This part takes the drive from a small motor to a plastic worm wheel in a window cleaning robot. Distances run along the motor's axis from its front face.

- Motor shaft: 2.3 mm across, ends at 20 mm; 7,000 rpm, 46 mN m at stall, both directions.
- Wheel: 30 teeth, module 1, 20° pressure angle, right-hand helix of 8.7°. Its axis passes 18.25 mm away, at 17.7 mm. One motor turn moves it by one tooth.
- A ball bearing, 3 x 10 x 4 mm, sits in the gear case from 29.5 to 33.5 mm, held both ways by its outer ring. Its inner ring is 5.2 mm across.
- End thrust of up to 57 N, either way, must go to that bearing and not to the motor.
- It goes in with the motor, through a 10.15 mm hole, and must end before 35.7 mm.
- Runs in grease; 100,000 a year.

At 7,000 rpm the thread must run true to both the shaft and the bearing. Bore, thread and journal are therefore turned in one chucking, from free-cutting brass, which also slides well on plastic teeth.

The wheel's centre distance leaves a pitch diameter of 6.5 mm. That makes 8.5 mm over the thread, which passes the 10.15 mm hole. The thread is 14 mm long, 7 mm each side of the wheel's centre. Its 4.1 mm root leaves 0.9 mm of wall round the bore.

The bore is 2.28 mm, a light press on 9.3 mm of shaft. Past the thread, a 4 mm neck ends in a shoulder against the bearing's inner ring, followed by a 2.98 mm journal. Beyond the ring, a groove 2.3 mm across takes a clip. Shoulder and clip pass the thrust to the bearing in both directions.

CAD program (build123d, mm):

```python
"""Worm. Single start, right hand; the groove passes +x at z = 0.

z = 0 is the worm's motor end, 10.7 mm from the motor's front face; z runs away from the motor.
"""

from math import ceil, pi, radians, tan
from build123d import *

WORM_M = 1
WORM_D = 6.5
WORM_L = 14
WORM_LEAD = pi * WORM_M
WORM_TIP, WORM_ROOT = WORM_D / 2 + WORM_M, WORM_D / 2 - 1.2 * WORM_M
WORM_GAP = WORM_LEAD / 2 - 2 * (WORM_D / 2 - WORM_ROOT) * tan(radians(20))  # width of the groove at its root
MOTOR_SHAFT = 2.3
BRASS_PRESS = 0.02
WORM_BORE = MOTOR_SHAFT - BRASS_PRESS
END_BEARING = (3, 10, 4)
END_BEARING_Y = 29.5
WORM_Y, WORM_HOLE, WORM_PILOT, JOURNAL_D, WORM_TAIL = 10.7, 10.5, 2.15, END_BEARING[0] - 0.02, 1.7
WORM_CLIP, WORM_GROOVE = (2.3, 6, 0.6), 0.65  # DIN 6799
WORM_NECK_D, WORM_PILOT_END = 4, WORM_HOLE + 1.3
WORM_NECK = END_BEARING_Y - WORM_Y  # along the worm: its shoulder, the clip's groove and its end
WORM_CLIP_AT, WORM_END = WORM_NECK + END_BEARING[2], WORM_NECK + END_BEARING[2] + WORM_TAIL


def slope(angle):
    return tan(radians(angle))


def profile(*points):
    """A section (r, z) to revolve; a third number rounds that corner."""
    with BuildSketch() as section:
        Polygon(*(p[:2] for p in points), align=None)
        for r, z, radius in (p for p in points if len(p) == 3):
            fillet(section.vertices().sort_by_distance((r, z, 0))[0], radius)
    return Plane.XZ * section.sketch


out = WORM_TIP + 0.2
wide = WORM_GAP / 2 + (out - WORM_ROOT) * slope(20)
section = profile((WORM_ROOT, -WORM_GAP / 2), (out, -wide), (out, wide), (WORM_ROOT, WORM_GAP / 2))
groove = Solid.sweep(section.face(), Wire([Edge.make_helix(WORM_LEAD, WORM_LEAD, WORM_D / 2)]), is_frenet=True)
bore, pilot, neck, journal, groove_r = (d / 2 for d in (WORM_BORE, WORM_PILOT, WORM_NECK_D, JOURNAL_D, WORM_CLIP[0]))
with BuildPart() as worm:
    revolve(Rot(0, 0, 90) * profile((0, 0), (WORM_TIP - 0.5, 0), (WORM_TIP, 0.5), (WORM_TIP, WORM_L), (0, WORM_L)))
    for k in range(-1, ceil(WORM_L / WORM_LEAD) + 1):
        add(Pos(0, 0, k * WORM_LEAD) * groove, mode=Mode.SUBTRACT)
    # neck, journal for the end bearing, and the clip's groove
    revolve(profile((0, WORM_L), (neck, WORM_L), (neck, WORM_NECK), (journal, WORM_NECK), (journal, WORM_CLIP_AT),
                    (groove_r, WORM_CLIP_AT), (groove_r, WORM_CLIP_AT + WORM_GROOVE), (journal, WORM_CLIP_AT + WORM_GROOVE),
                    (journal, WORM_END - 0.3), (journal - 0.3, WORM_END), (0, WORM_END)))
    revolve(profile((0, 0), (bore + 0.3, 0), (bore, 0.3), (bore, WORM_HOLE), (pilot, WORM_HOLE),
                    (pilot, WORM_PILOT_END - pilot * slope(31)), (0, WORM_PILOT_END)), mode=Mode.SUBTRACT)

result = worm.part
```
